A hinged finger on a tree-gathering arm folds back 120° when a new stem pushes past and must then straighten by itself. Two springs of opposite hand share the work; this one, as it stands on the left arm, is wound tighter by clockwise folding, seen from above. It should give at least 5 Nm with the finger straight and no more than 25 Nm fully folded. It sits round a 48 mm arbor inside a sleeve of 74 mm bore and 82 mm outside, between 5.5 and 74 mm above the finger's mid-plane. One end bears on the arm about 74 mm from the hinge axis, the other on the edge of the sleeve's wall. It folds at every stem, outdoors in wet and mud. 120 a year.

A torsion spring fits the ring-shaped room. It is of 6 mm spring steel wire and, as fitted with the finger straight, has a 62 mm mean diameter and 9.4 turns. Its stiffness is E I / L = 206,000 x 63.6 / 1,870 = 7.0 Nm per radian. Fitted with 45° of preload it gives 5.5 Nm, and 20 Nm after another 120°. Coiled to its fitted shape it would have no preload, and would give 0 Nm with the finger straight instead of the 5 Nm needed. So it is coiled, and drawn, with 45° less wrap, which is 3,345° or 9.29 turns, on a 62.8 mm mean diameter and at a pitch of 6.38 mm.

The wire then sees 32 x 20,200 / (π x 6³) = 950 MPa. As this repeats at every stem, the spring is stress relieved and shot peened, then coated with zinc flake against rust.

Folding adds a third of a turn, which needs 2 mm of length. The 6.3 mm pitch, as fitted, leaves 2.8 mm in all between the coils. The bore shrinks from 56 to about 54 mm and stays clear of the arbor. The 84 mm leg reaches past its rest on the arm, and the 30 mm leg reaches across the full thickness of the sleeve's edge.

The part in CadQuery (millimetres):

```python
"""Left-hand spring, drawn relaxed, as it is coiled; fitted with the finger straight, it has 45 degrees more wrap.

z = 0 is the middle of the long leg's wire, 9 mm above the finger's mid-plane.
"""

import math
import cadquery as cq

SPRING_PRELOAD = 45
SPRING_D = 62.8  # 62 as fitted
SPRING_WIRE = 6
SPRING_WRAP = 9 * 360 + 150 - SPRING_PRELOAD
SPRING_PITCH = 6.38  # 6.3 as fitted
SPRING_LEGS = (30, 84)
SPRING_COILS = SPRING_WRAP / 360


def heading(a, b):
    return math.degrees(math.atan2(b[1] - a[1], b[0] - a[0]))


def spring_coil(hand):
    """The long leg lies at z = 0 and points along +x, and the coils rise (hand 1) or fall from it."""
    coil = cq.Wire.makeHelix(
        SPRING_PITCH,
        SPRING_COILS * SPRING_PITCH,
        SPRING_D / 2,
        dir=cq.Vector(0, 0, hand),
        lefthand=hand > 0,
    )
    turn = -90 - heading((0, 0), coil.startPoint().toTuple())
    return coil.rotate(cq.Vector(0, 0, 0), cq.Vector(0, 0, 1), turn)


hand = 1

coil = spring_coil(hand)
start = coil.startPoint().toTuple()
end = coil.endPoint().toTuple()

result = (
    cq.Workplane("YZ", origin=start)
    .circle(SPRING_WIRE / 2)
    .sweep(cq.Workplane(obj=coil), isFrenet=True)
)
for point, leg in ((start, SPRING_LEGS[1]), (end, SPRING_LEGS[0])):
    face = result.faces("%PLANE").faces(cq.selectors.NearestToPointSelector(point)).val()
    result = result.union(cq.Workplane(obj=cq.Solid.extrudeLinear(face, face.normalAt() * leg)))
```
